- Closes the first stage of a two-stage vacuum fan and forms its air inlet.
- Heights run from one datum plane toward the motor, on the shaft axis.
- First impeller, 122 mm across, spinning at up to 23,800 rpm. Its eye has a lip 41.2 mm outside, with its edge at 1.3 and straight to 2.2. From 3.3 at the lip its face cones away to 8.3 at the rim.
- Inner shell, which this part fits on and closes against: 142.82 mm outside before paint, from 28 to 32.1, then widening to 144 mm at 33.6. It has 0.02 mm of paint.
- A fixed baffle 126 mm across stands at 15.4 to 16; air must turn round its edge.
- A foam ring, 70 to 130 mm in diameter and 10 mm thick, seals on the inlet face.
- Suction up to 24 kPa; damp air inside and out.
- 300,000 a year. The space is 170 mm across.

Up to 24 kPa on a face 144 mm across is 390 N inward, toward a spinning impeller. I draw a cup from 0.6 mm galvanised steel and cone its face 3 mm outward to stiffen it; across the foam the slope is only 2.2 mm.

The inlet is 42.8 mm, pierced after drawing, which leaves 0.8 mm round the impeller's lip. Because that gap is radial, dishing hardly alters it. A land set 1.4 mm inward brings the hole's edge level with the lip's straight part.

The wall's 142.8 mm bore is 0.02 mm tight on the bare inner shell. Paint, 0.02 mm on each part, brings that to 0.1 mm on the diameter. A flared rim seats on the inner shell's step, so suction pushes the joint home, and two dimples 0.6 mm deep are set once it is pressed on. Round the baffle, 8.4 mm stays open for the air.

The part in CadQuery (millimetres):

```python
"""Outer shell."""

import math

import cadquery as cq

SHEET = 0.6
SHELL_R, SHELL_H, SHELL_CORNER, SHELL_FLARE, FLARE_Z, FLARE_H = 72, 34, 6, 0.6, 32, 1.5
INLET_D, LAND_R, LAND_H = 42.8, 24, 1.4  # inlet, in a raised land that closes round the impeller's eye lip
CONE_H, MOUTH_R = 3, 31  # the inlet face is coned outward to this ring, which stiffens it against the suction
STAKE_Z, STAKE_ANGLE, STAKE_R, STAKE_IN = 30, 120, 2, 0.6  # two dimples lock the shells together


def shell_outline(mouth, corner, *wall):
    """Points and radii of a drawn shell's outside, from the inlet to the rim."""
    points = [(INLET_D / 2, LAND_H), (LAND_R, LAND_H), mouth, (wall[0][0], 0), *wall]
    return points, [3, 3, corner] + [1.5] * (len(wall) - 1)


OUTER_OUTLINE = shell_outline((MOUTH_R, -CONE_H), SHELL_CORNER, (SHELL_R, FLARE_Z), (SHELL_R + SHELL_FLARE, FLARE_Z + FLARE_H), (SHELL_R + SHELL_FLARE, SHELL_H))


def corner_arcs(outline, inset):
    """Start, middle and end of each rounded corner, moved inward by inset."""
    points, radii = outline
    points = [cq.Vector(x, z) for x, z in points]
    arcs = []
    for before, corner, after, radius in zip(points, points[1:], points[2:], radii):
        u = (corner - before).normalized()
        v = (after - corner).normalized()
        half = u.getAngle(v) / 2
        setback = radius * math.tan(half)
        rise = radius * (1 / math.cos(half) - 1)
        arc = []
        for point, along in (
            (corner - u * setback, u),
            (corner + (v - u).normalized() * rise, (u + v).normalized()),
            (corner + v * setback, v),
        ):
            arc.append((point.x - along.y * inset, point.y + along.x * inset))
        arcs.append(arc)
    return arcs


def drawn_cup(outline):
    points, _ = outline
    (start_x, start_z), (end_x, end_z) = points[0], points[-1]
    profile = cq.Workplane("XZ").moveTo(start_x, start_z)
    for start, middle, end in corner_arcs(outline, 0):
        profile = profile.lineTo(*start).threePointArc(middle, end)
    profile = profile.lineTo(end_x, end_z).lineTo(end_x - SHEET, end_z)
    for start, middle, end in reversed(corner_arcs(outline, SHEET)):
        profile = profile.lineTo(*end).threePointArc(middle, start)
    return profile.lineTo(start_x, start_z + SHEET).close().revolve(360, (0, 0, 0), (0, 1, 0))


cup = drawn_cup(OUTER_OUTLINE)

ball = cq.Workplane("YZ", origin=(SHELL_R + STAKE_R - STAKE_IN, 0, STAKE_Z))
dimple = ball.sphere(STAKE_R + SHEET).intersect(
    cq.Workplane("XY").circle(SHELL_R - SHEET / 2).extrude(SHELL_H)
)
dent = ball.sphere(STAKE_R)

shell = cup
for angle in (STAKE_ANGLE, STAKE_ANGLE + 180):
    shell = shell.union(dimple.rotate((0, 0, 0), (0, 0, 1), angle))
    shell = shell.cut(dent.rotate((0, 0, 0), (0, 0, 1), angle))

result = shell
```
